The lower half of a commode chair's adjustable leg slides over a steel leg tube of 22.2 mm, or 22.3 mm once coated, and must let the leg grow by at least 130 mm in steps of 30 mm or less. Measured along the leg from the floor at the shortest setting, the leg tube ends at 56 mm and carries an 8 mm snap button at 75 mm, standing 5 mm out; a rubber tip with a socket for 25.4 mm tube holds the sleeve's lower end at 8.5 mm, a cross tube limits the top to 390 mm, and a collar grips the top by two opposite nibs, 4 mm across, 11 mm below the edge. One leg may carry 780 N on wet floors; 240,000 a year.

The tip's socket and the leg settle the tube: 25.4 x 1.2 mm S355, with a 23.0 mm bore that leaves 0.8 mm of play for powder coating. Seven 8.5 mm holes at 25.4 mm, the first 75 mm from the floor, give 152.4 mm of travel. They go through one wall only, on the button's side. The button bears on the wall with 780 / (8 x 1.2) = 81 MPa, far below yield.

The top is at 292 mm, so 84 mm of leg is still inside at the longest setting, which keeps the leg's rocking under 1°. A 5 mm cross hole near the top receives the collar's nibs. The piece is only sawn, pierced and coated. The tip would take either end, but only the top has the cross hole: on a sleeve fitted upside down the collar's nibs find no hole and can't snap in, so assembly has to watch for that snap.

The model, in FreeCAD:

```python
"""Leg sleeve."""

import FreeCAD as App
import Part
from FreeCAD import Vector

SLEEVE_D, SLEEVE_WALL = 25.4, 1.2  # 1 in steel tube
SLEEVE_TOP = 292
HOLES, HOLE_PITCH, HOLE_D = 7, 25.4, 8.5
BUTTON_AT = 75
NIB_DOWN = 11
NIB_HOLE = 5
TIP_FLOOR = 7
WASHER_T = 1.5
SLEEVE_END = TIP_FLOOR + WASHER_T
SLEEVE_HOLES = [BUTTON_AT + k * HOLE_PITCH for k in range(HOLES)]

base = Vector(0, 0, SLEEVE_END)
length = SLEEVE_TOP - SLEEVE_END
sleeve = Part.makeCylinder(SLEEVE_D / 2, length, base).cut(
    Part.makeCylinder(SLEEVE_D / 2 - SLEEVE_WALL, length, base)
)
button_holes = [
    Part.makeCylinder(HOLE_D / 2, SLEEVE_D, Vector(0, 0, z), Vector(0, -1, 0))
    for z in SLEEVE_HOLES
]
nib_holes = Part.makeCylinder(
    NIB_HOLE / 2,
    2 * SLEEVE_D,
    Vector(-SLEEVE_D, 0, SLEEVE_TOP - NIB_DOWN),
    Vector(1, 0, 0),
)

result = sleeve.cut(button_holes).cut(nib_holes).removeSplitter()
Part.show(result)
```
